This is the front half of a tilting camera head on a quadcopter, split at the upright plane through the tilt axis. Measured from the axis at the head's middle, a day camera of 20 x 17 mm sits 6.7 mm above and a thermal camera of 17 x 17 mm 16 mm below, their bodies starting 9 and 7.5 mm ahead and their 15.7 mm barrels ending 15.5 mm ahead; a servo 8.4 mm thick lies on the axis from 3.6 mm right to 12.6 left and from 5 below to 16 above, and an 8 mm axle enters from the right. Three 2.2 mm tapping screws come from the rear half at 11.6 left and right, 14 below, and 10.4 right, 21 above. The head turns between brackets 32 mm apart at their closest, outdoors, and 150 a year are needed.

The shell has to place two cameras and a servo against each other, so I cut their pockets into one solid rather than build up ribs. The barrels pass through 16 mm holes with 0.15 mm of play all round. The face lies 16 mm ahead of the axis, 0.5 mm beyond the barrels, so it touches first if the head is knocked.

At the joint the shell is 30.6 mm wide and 53.4 high, which leaves 0.7 mm to the brackets on each side. It narrows to 21.4 mm at the face and slopes back at the top, where no camera sits. The servo and the axle lie half in this piece, and the rear half closes on them.

The screws cut their own threads in 1.8 mm holes, 5.6 mm deep. It is printed in ABS on its lens face in fine layers, with a 20% core to keep the head light for its servo.

CAD program (build123d, mm):

```python
"""Camera front."""

from build123d import *

HEAD_W, HEAD_H, HEAD_HALF, HEAD_CORNER = 30.6, 53.4, 16, 4.7
FACE_W, FACE_TOP, LENS_D, DAY_Z, THERMAL_Z = 21.4, 17.3, 16, 6.7, -16
SERVO_X, SERVO_T, SERVO_Z, SERVO_COLLAR = (-3.6, 12.6), 8.4, (-5, 16), 7
AXLE_D = 8
AXLE_COLLAR = 10.4
HEAD_SCREWS = [(11.6, -14), (-11.6, -14), (-10.4, 21)]
HEAD_PILOT = 5.6
DAY_SIZE, DAY_DEPTH, THERMAL_SIZE, THERMAL_DEPTH = (20, 17), (-9, -5.6), (17, 17), (-7.5, 6)  # each camera's body, its front and its back
FOAM_GAP = 1.4
CUT = Mode.SUBTRACT


def block(x, y, z, mode=Mode.ADD, corner=0):
    """A box between the given limits, with its upright edges rounded."""
    with BuildSketch(Plane.XY.offset(min(z))) as plan:
        with Locations((sum(x) / 2, sum(y) / 2)):
            size = abs(x[1] - x[0]), abs(y[1] - y[0])
            RectangleRounded(*size, corner) if corner else Rectangle(*size)
    extrude(plan.sketch, abs(z[1] - z[0]), mode=mode)


def rounds(points, d, span, mode=Mode.ADD, plane=Plane.XY):
    """Bosses or holes at points of a plane, between two heights above it."""
    with BuildSketch(plane.offset(min(span))) as plan:
        with Locations(*points):
            Circle(d / 2)
    extrude(plan.sketch, abs(span[1] - span[0]), dir=plane.z_dir, mode=mode)


def about(size, middle=0):
    return middle - size / 2, middle + size / 2


def head_room():
    """Pockets for the servo, the cameras, the axle and the leads."""
    with BuildPart() as room:
        block((SERVO_X[0] - 0.15, SERVO_X[1] + 0.15), about(SERVO_T + 0.3), (SERVO_Z[0] - 0.15, SERVO_Z[1] + 0.15))
        rounds([(0, 0)], SERVO_COLLAR + 0.4, (0, HEAD_W), plane=Plane.YZ)
        rounds([(0, 0)], AXLE_D, (-HEAD_W, 0), plane=Plane.YZ)
        block((AXLE_X - AXLE_NECK[0] - 0.2, SERVO_X[0]), about(AXLE_COLLAR + 0.6), (-7.5, 13))
        block(about(DAY_SIZE[0] + 0.5), (DAY_DEPTH[0], 0), about(DAY_SIZE[1] + 0.5, DAY_Z))
        block(about(THERMAL_SIZE[0] + 0.5), (THERMAL_DEPTH[0], THERMAL_DEPTH[1] + FOAM_GAP), about(THERMAL_SIZE[1] + 0.5, THERMAL_Z))
        rounds([(0, DAY_Z), (0, THERMAL_Z)], LENS_D, (0, HEAD_HALF), plane=Plane.XZ)
    return room.part


AXLE_NECK = (1, 3.6)
AXLE_X = AXLE_NECK[1] - 0.2 - HEAD_W / 2

room = head_room()
with BuildPart() as front:
    with BuildSketch(Plane.XZ.offset(2)):
        RectangleRounded(HEAD_W, HEAD_H, HEAD_CORNER)
    with BuildSketch(Plane.XZ.offset(HEAD_HALF)):
        with Locations((0, (FACE_TOP - HEAD_H / 2) / 2)):
            RectangleRounded(FACE_W, FACE_TOP + HEAD_H / 2, FACE_W / 2 - 1.3)
    loft()
    extrude(front.faces().sort_by(Axis.Y)[-1], 2)
    add(room, mode=CUT)
    rounds(HEAD_SCREWS, 1.8, (0, HEAD_PILOT), CUT, Plane.XZ)

result = front.part
```
